Two short cross shafts in a robot's wrist each need a housing that can be fitted as a unit. One of the two housings also forms the journal on which the hand swings. 800 a year, all alike.

Distances run outward from the point where the cross shaft's axis meets its bevel partner's:
- Shaft bearings 17 × 40 × 12 mm at 32 to 44 and 74 to 86 mm, and, only in the housing that forms the journal, a seal 22 × 32 × 7 mm at 56 to 63 mm.
- The bevel gear's back stands at 31.5 mm.
- The wrist casting has a 52 mm bore from 36 mm, a face at 58 mm, and four M5 threads on a 63 mm circle.
- Hand bearing, 75 mm bore, at 74 to 84 mm, with a 75 mm lip seal inward of it. It carries up to 7 kN and must be kept from sliding outward.
- In the second position the piece sits in a 76 mm recess, widened to 79 mm beyond 83.5 mm.

The outside and inside do separate jobs on one axis, so the piece is turned and its fits are ground true to each other. C45 is enough. With 7 kN acting 21 mm beyond the mounting face, bending is 147 N·m, or about 12 MPa in the 52 mm spigot.

The spigot centres the piece in the casting, and the step at 58 mm seats it. Its nose reaches through the bore to 32 mm, which puts the inner bearing close behind the bevel gear.

The 75 mm barrel carries the hand bearing and its seal, with a 20° ramp for the lip. A 78 mm collar, 2 mm thick, keeps the bearing on. In the second position that collar floats in the widened recess, so the piece bears on one face only.

Inside, the bearings stop against shoulders at 44 and 74 mm, with the seal's 32 mm seat between them. The four M5 heads are sunk 7 mm into the end, clear of the gear that turns there.

The part in FreeCAD (millimetres):

```python
"""Bearing quill."""

import math
import FreeCAD as App
import Part
from FreeCAD import Vector

CLEAR = {3: 3.4, 4: 4.5, 5: 5.5, 6: 6.6, 8: 9, 10: 11, 12: 13.5, 16: 17.5, 20: 22, 24: 26}
COUNTERBORE = {4: 8, 5: 10, 6: 11, 8: 15, 10: 18, 12: 20, 16: 26}
LEAD = 0.5  # lead-in chamfer
LIP_RAMP = (2, 20)  # length, angle
PLAY = 0.04
SNUG = 0.01


def polar(radius, angle):
    return radius * math.cos(math.radians(angle)), radius * math.sin(math.radians(angle))


def rise(length, angle):
    return length * math.tan(math.radians(angle))


def ring(radius, count, first=0):
    """Spots on a bolt circle: so many evenly spaced from first."""
    return [polar(radius, first + 360 * k / count) for k in range(count)]


def turned(outline):
    """A body of revolution about z. outline: (radius, height)."""
    points = [Vector(r, 0, z) for r, z in outline]
    face = Part.Face(Part.makePolygon(points + points[:1]))
    return face.revolve(Vector(0, 0, 0), Vector(0, 0, 1), 360)


def drilled(d, low, high, spots):
    return [Part.makeCylinder(d / 2, high - low, Vector(x, y, low)) for x, y in spots]


KNUCKLE_NEAR = -58
MITRE_BACK = 32
QUILL_PILOT, QUILL_D, QUILL_COLLAR, QUILL_SPOTS = 52, 75, 78, ring(31.5, 4, 45)
SIDE_FLOOR = -84

SMALL_BEARING = (17, 40, 12)
QUILL_SEAL = (22, 32, 7)
MITRE_SEAT = MITRE_BACK + SMALL_BEARING[2]
QUILL_END = -SIDE_FLOOR + 2
QUILL_SEAL_Z, QUILL_SEAT = 56, QUILL_END - SMALL_BEARING[2]

nose_r = 48 / 2
pilot_r = (QUILL_PILOT - PLAY) / 2
body_r = (QUILL_D + SNUG) / 2
collar_r = QUILL_COLLAR / 2
bearing_r = (SMALL_BEARING[1] - SNUG) / 2
shoulder_r = 30 / 2
seal_r = QUILL_SEAL[1] / 2

outside = [
    (nose_r - LEAD, MITRE_BACK),
    (nose_r, MITRE_BACK + LEAD),
    (nose_r, 36),
    (pilot_r - LEAD, 36),
    (pilot_r, 36 + LEAD),
    (pilot_r, -KNUCKLE_NEAR),
    (body_r - rise(*LIP_RAMP), -KNUCKLE_NEAR),
    (body_r, -KNUCKLE_NEAR + LIP_RAMP[0]),
    (body_r, -SIDE_FLOOR),
    (collar_r - LEAD, -SIDE_FLOOR),
    (collar_r, -SIDE_FLOOR + LEAD),
    (collar_r, QUILL_END - LEAD),
    (collar_r - LEAD, QUILL_END),
]
bore = [
    (bearing_r + LEAD, MITRE_BACK),
    (bearing_r, MITRE_BACK + LEAD),
    (bearing_r, MITRE_SEAT),
    (shoulder_r + LEAD, MITRE_SEAT),
    (shoulder_r, MITRE_SEAT + LEAD),
    (shoulder_r, QUILL_SEAL_Z - LEAD),
    # the lead-in of the shoulder ends on the seal's bore
    (shoulder_r + LEAD, QUILL_SEAL_Z),
    (seal_r, QUILL_SEAL_Z),
    (seal_r, QUILL_SEAT - LEAD),
    (seal_r + LEAD, QUILL_SEAT),
    (bearing_r, QUILL_SEAT),
    (bearing_r, QUILL_END - LEAD),
    (bearing_r + LEAD, QUILL_END),
]
quill = turned(outside + bore[::-1])

screws = drilled(CLEAR[5], -KNUCKLE_NEAR - 1, QUILL_END, QUILL_SPOTS)
screw_heads = drilled(COUNTERBORE[5], QUILL_END - 7, QUILL_END, QUILL_SPOTS)

result = quill.cut(screw_heads).cut(screws)
Part.show(result)
```
